- The part closes the front of a bench air pump. Cooling air is drawn in through it.
- A 12 mm test finger must not pass. Behind it an 87 mm fan turns at up to 1,800 rpm.
- Housing opening, from the shaft axis: 101.9 mm wide, 60.4 mm up, 53.4 mm down. From 25 mm below the axis the sides slope in to 87 mm at the bottom. Corner radii are 7 mm (top), 17 mm (bend) and 2.5 mm (bottom). The walls close in by 1.3° towards the back.
- It rests on four lugs 11.5 mm behind the housing's front face. Their cored holes for M3 thread-forming screws lie ±45.5 mm across and 44 mm up, and ±40.5 mm across and 46.2 mm down.
- The fan ends 2.5 mm behind the lug faces. Nothing may stand proud of the housing.
- The housing also holds a 100 V winding at up to about 120 °C. Rooms are at 5 to 40 °C.
- 10,000 a year.

Air must pass and a 12 mm finger must not, so fourteen slats at 8.2 mm pitch leave gaps of 6.0 to 6.3 mm.

It is injection moulded in flame-retardant PC-ABS, because it encloses a mains winding. The slats are 2.2 mm thick and 4 mm deep. Behind them a frame 7 mm deep and about 3 mm wide, with three 2.5 mm mullions, cuts their free span to about 22 mm. The mould parts between slats and frame. Each tapers away from that plane, so no slide is needed.

The outline leaves about 0.4 mm a side in the opening. The total depth of 11 mm keeps the slats 0.5 mm behind the housing's face.

The screws sit midway between slats, in wells open to the front, so a driver reaches them. Each well has a 2.5 mm floor that the screw clamps to its lug.

CAD program (build123d, mm):

```python
"""Grille. y is the height over the bench, with the shaft axis at x = 0, y = 66; z runs forward from the lug faces."""

from math import radians, tan
from build123d import *

M3 = (3, 0.5, 2.5)
M4 = (4, 0.7, 3.3)
M5 = (5, 0.8, 4.2)
CLEAR = {M3: 3.4, M4: 4.5, M5: 5.5}
DRAFT = 0.7
FRONT = 55
AXIS = 66
SIDE, SOLE, BOTTOM, KNEE, TOP, CORNER = 54, 46, 9.5, 41, 129.5, 10
WALL = 2.4
SLAT_Z = 15.7
SLAT_PITCH = 8.2
SLATS = 14
SLAT_DEEP, SLAT_T, MULLIONS = 4, 2.2, (-25, 0, 25)
GRILLE_T = 7
GRILLE_PAD = 2.5
GRILLE_SCREWS = [(s * y, SLAT_Z + k * SLAT_PITCH) for y, k in ((45.5, 11.5), (40.5, 0.5)) for s in (-1, 1)]
CUT, KEEP = Mode.SUBTRACT, Mode.INTERSECT


def slope(degrees):
    return tan(radians(degrees))


def drafted(sketch, height, taper, radius=0):
    with BuildPart() as prism:
        extrude([f if f.normal_at().Z > 0 else -f for f in sketch.faces()], height, taper=taper)
        if radius:
            fillet(prism.edges().group_by(Axis.Z)[-1], radius)
    return prism.part


def turned(*points):
    """The solid that an outline of (radius, z) sweeps round z."""
    with BuildPart() as solid:
        with BuildSketch(Plane.XZ):
            Polygon(*points, align=None)
        revolve(axis=Axis.Z)
    return solid.part


def section(inset):
    """The body's outline across the shaft, inset from its widest."""
    with BuildSketch() as outline:
        Polygon((-SOLE, BOTTOM), (SOLE, BOTTOM), (SIDE, KNEE), (SIDE, TOP), (-SIDE, TOP), (-SIDE, KNEE), align=None)
        if inset:
            offset(amount=-inset, kind=Kind.INTERSECTION)
        for level, radius in ((2, CORNER), (1, 2 * CORNER), (0, 2.5 + inset)):
            fillet(outline.vertices().group_by(Axis.Y)[level], radius - inset)
    return outline.sketch


FRONT_INSET = FRONT * slope(DRAFT) + WALL

edge = FRONT_INSET + 0.5
with BuildSketch() as windows:
    add(section(edge + 3))
    with Locations(*[(y, AXIS) for y in MULLIONS]):
        Rectangle(2.5, 2 * TOP, mode=CUT)
    with Locations(*GRILLE_SCREWS):
        Circle(5.5, mode=CUT)
with BuildSketch() as slats:
    with Locations(*[(0, SLAT_Z + k * SLAT_PITCH) for k in range(SLATS)]):
        Rectangle(2 * SIDE, SLAT_T)
    add(section(edge), mode=KEEP)
with BuildPart() as grille:
    add(drafted(section(edge), GRILLE_T, 1).mirror(Plane.XY.offset(GRILLE_T / 2)))
    add(drafted(windows.sketch, GRILLE_T, 1), mode=CUT)
    with Locations((0, 0, GRILLE_T)):
        add(drafted(slats.sketch, SLAT_DEEP, 2))
    with Locations(*GRILLE_SCREWS):
        add(turned((0, 0), (CLEAR[M3] / 2, 0), (CLEAR[M3] / 2 + 0.05, GRILLE_PAD), (3.2, GRILLE_PAD), (3.4, 2 * GRILLE_T), (0, 2 * GRILLE_T)), mode=CUT)

result = grille.part
```
